- Runs from a chair's rear post to its front leg under a woven seat, and keeps the back from folding rearward.
- Datum: the shoulder face on the post. The face on the leg is 304 mm ahead; both are square to the rail.
- Post: round-ended mortise 34 mm high, 14 mm thick and 32.2 mm deep, on the rail's centre line. Leg: also round-ended, 28 × 14 mm, 28.2 mm deep, 4 mm outward.
- Cross rails enter the same post and leg from the inner side. They take the inner corner of each mortise, on a 45° line over its last 11 mm.
- Worst moment: 144 Nm at the post, from a sitter leaning back; about 50 Nm at the leg.
- Tight 5 mm rush cord covers the rail, and the seat's edge bows outward.
- 240 a year, half for each side.

The joint at the post decides this rail. Its tenon is as high as the mortise allows, 34 mm, and 14 mm thick: 144 Nm / 2,100 mm³ = 69 MPa, against about 110 for beech. A 22 mm round peg would see 138 MPa and break. To give that tenon a shoulder, the rail is 36 mm thick.

The front tenon is 28 mm high and sees 50 Nm / 1,350 mm³ = 37 MPa. Both lose their inner corner to a mitre where the cross rails come in.

The inner side is straight and the outer side bows by 43 mm, from 26 mm wide at the ends to 69 mm at the middle. The long edges are rounded to 10 mm for the cord.

The rail is tenoned on end, then routed and rounded. It is the same above and below its centre line, so turned over it serves the other side of the chair.

The part in CadQuery (millimetres):

```python
"""Side seat rail.

The origin is at mid-length, 152 mm ahead of the shoulder on the post; z runs forward and x outward.
"""

from math import radians, tan
import cadquery as cq

SPAN = 363  # foot to foot along a side
RAKE = 1.2  # degrees: legs leaning toward each other
SIDE_RAIL_Z = 412
PLAY = 0.1
POST_TENON, LEG_TENON = (34, 14, 32), (28, 14, 28)  # flat tenons of the side seat rail: width, thickness, length
MITRE, TENON_OUT = 11, 4  # both are mitred to meet the cross rails' tenons; the one in the leg stands outward to be longer
POST_SEAT, LEG_SEAT = 22, 20  # flats for their shoulders, from the legs' axes
SIDE_RAIL_THICK = 36
SEAT_RAIL_END = 26
SEAT_RAIL_EDGE = 10
SIDE_BULGE = 43


def seat_rail_outline(length, bulge):
    """Straight inside and convex outside"""
    half, width = length / 2, SEAT_RAIL_END / 2
    return (
        cq.Workplane("XZ")
        .moveTo(width, -half)
        .threePointArc((width + bulge, 0), (width, half))
        .lineTo(-width, half)
        .lineTo(-width, -half)
        .close()
    )


def mitred_tenon(end, out, size):
    """Its inner corner is cut off, where it meets the next one inside the leg."""
    width, thick, tenon_length = size
    shoulder = end * length / 2
    tenon = (
        cq.Workplane(cq.Plane((out, 0, shoulder), (0, 1, 0), (0, 0, end)))
        .slot2D(width - PLAY, thick - PLAY)
        .extrude(tenon_length)
    )
    inside = out - thick / 2
    corner = (
        cq.Workplane("XZ")
        .polyline([
            (inside, shoulder + end * (tenon_length - MITRE)),
            (inside + 2 * MITRE, shoulder + end * (tenon_length + MITRE)),
            (inside, shoulder + end * (tenon_length + MITRE)),
        ])
        .close()
        .extrude(width, both=True)
    )
    return tenon.cut(corner)


length = round(SPAN - 2 * SIDE_RAIL_Z * tan(radians(RAKE)) - POST_SEAT - LEG_SEAT)

result = (
    seat_rail_outline(length, SIDE_BULGE)
    .extrude(SIDE_RAIL_THICK / 2, both=True)
    .edges()
    .filter(lambda edge: edge.Length() > length / 2)
    .fillet(SEAT_RAIL_EDGE)
    .union(mitred_tenon(-1, 0, POST_TENON))
    .union(mitred_tenon(1, TENON_OUT, LEG_TENON))
)
```
